In the balancing cylinder of an industrial arm, oil pressure pulls the rod inward and the rod pulls on the arm. Design the rod. All distances run from the centre of the rod end's eye toward the piston.
- Rod end: M28×1.5 inside thread, 34 mm deep, mouth at 70 mm.
- Piston: from 454 to 494 mm. Its bore is 28 mm down to 464.5 mm, then M24×2. No oil may leak along that thread; an O-ring of 25 × 2 mm is available.
- Gland: seal and wiper for a 38 mm rod, which slides through them over a stroke of 222 mm. The wiper's mouth never comes nearer than 129 mm. The gland is pushed on over the rod's bare end, before the rod end is screwed on.
- Pull: 33 kN in quick moves, 40 kN when the relief opens. It never pushes.
- Both threads must be tightened without marking the sliding surface.
- Foundry dust outside the wiper; 1,000 rods a year.

Since the rod only ever pulls, buckling plays no part, and the weakest section in tension decides. That is the 21 mm undercut behind the piston's thread: 40,000 N / 346 mm² = 116 MPa. Heat-treatable 42CrMo4 leaves ample room for fatigue.

The rod is turned and threaded at both ends, then ground and hard chromed, because dust that passes the wiper would score a soft surface.

A 28 mm spigot centres the piston and carries the groove for the O-ring, which seals ahead of the thread. The step up to 38 mm stops the piston at 454 mm. At the other end the M28×1.5 thread starts behind a short undercut, so that the rod end seats squarely on the shoulder at 70 mm. Two flats, 32 mm across and 12 mm wide, lie right beside that shoulder for a spanner.

At the full 38 mm diameter the flats would end at 82 mm in square edges, and these would cut the lips of the seal and the wiper when the gland is pushed on. The rod's end is therefore turned down to 36 mm from 70 to 82 mm, with a polished cone at 20° to the axis from there up to 38 mm, so that the flats lie below the lips. The cone ends at 84.75 mm, well short of the 129 mm at which the wiper's mouth stops.

The model, in FreeCAD:

```python
"""Piston rod, along z. The origin is the centre of the rod end's eye, and the piston lies toward -z."""

import FreeCAD as App
import Part
from FreeCAD import Vector


def turned(profile):
    """Revolves a profile of (diameter, height) about z. An open profile is closed by a straight line between its ends."""
    points = [Vector(d / 2, 0, z) for d, z in dict.fromkeys(profile)]
    half = Part.Face(Part.makePolygon(points + points[:1]))
    return half.revolve(Vector(0, 0, 0), Vector(0, 0, 1), 360)


def solid(profile):
    """Closes an outer profile along the axis."""
    return [(0, profile[0][1]), *profile, (0, profile[-1][1])]


def broken(profile, edge=0.5):
    """A closed turning profile whose square outside corners are chamfered."""
    points, out = [Vector(d / 2, z, 0) for d, z in dict.fromkeys(profile)], []
    way = sum(a.cross(b).z for a, b in zip(points, points[1:] + points[:1]))
    for before, here, after in zip(points[-1:] + points, points, points[1:] + points[:1]):
        a, b = before - here, after - here
        size = min(edge, 0.3 * a.Length, 0.3 * b.Length)
        sharp = here.x > 0 and abs(a.dot(b)) < 1e-6 and b.cross(a).z * way > 0 and size >= 0.2
        out += [here + a * (size / a.Length), here + b * (size / b.Length)] if sharp else [here]
    return [(round(2 * p.x, 3), round(p.y, 3)) for p in out]


def stepped(start, *steps):
    """One side of a profile: from the height start, each (diameter, height) runs to that height."""
    heights = [start, *(z for _, z in steps)]
    return [point for (d, z), last in zip(steps, heights) for point in ((d, last), (d, z))]


ROD_D = 38
FINE = 1.5
ROD_END_THREAD = 28
ROD_FLATS = (32, 12)
ROD_LEAD = (36, 2.75)  # diameter at the flats, and length of the polished cone of 20 degrees that leads the gland's lips up to the full rod
PISTON_W, PISTON_THREAD, PISTON_FROM_PIN, ROD_END_REACH = 40, 30, 494, 70


def groove(d, middle, cord, ring):
    """Steps of an outer profile up to and through the groove of an O-ring, squeezed by a fifth."""
    return (d, middle - ring / 2), (round(d - 1.6 * cord, 2), middle + ring / 2)


ROD_BACK = -PISTON_FROM_PIN
ROD_SPIGOT, ROD_RING = 28, ROD_BACK + PISTON_THREAD + 5.5  # an O-ring here keeps the oil from the piston's thread
ROD_THREADS = [(24, 2, ROD_BACK + 1, ROD_BACK + PISTON_THREAD - 5), (ROD_END_THREAD, FINE, 4 - ROD_END_REACH, 32 - ROD_END_REACH)]
FLATS_END = -ROD_END_REACH - ROD_FLATS[1]
ROD = broken(solid([*stepped(ROD_BACK + 1, (24, ROD_THREADS[0][3]), (21, ROD_BACK + PISTON_THREAD), *groove(ROD_SPIGOT - 0.04, ROD_RING, 2, 2.65), (ROD_SPIGOT - 0.04, ROD_BACK + PISTON_W), (ROD_D, FLATS_END - ROD_LEAD[1])),
                    *stepped(FLATS_END, (ROD_LEAD[0], -ROD_END_REACH), (ROD_END_THREAD - 2.2, ROD_THREADS[1][2]), (ROD_END_THREAD, ROD_THREADS[1][3]))]), 1)


def flats(piece, across, z0, z1):
    """Two flats for a spanner, on the +x and -x sides of a round piece."""
    for side in (1, -1):
        corner = Vector(side * (across / 2 + 10) - 10, -50, z0)
        piece = piece.cut(Part.makeBox(20, 100, z1 - z0, corner))
    return piece


rod = turned(ROD)
rod = flats(rod, ROD_FLATS[0], FLATS_END, -ROD_END_REACH)

result = rod
Part.show(result)
```
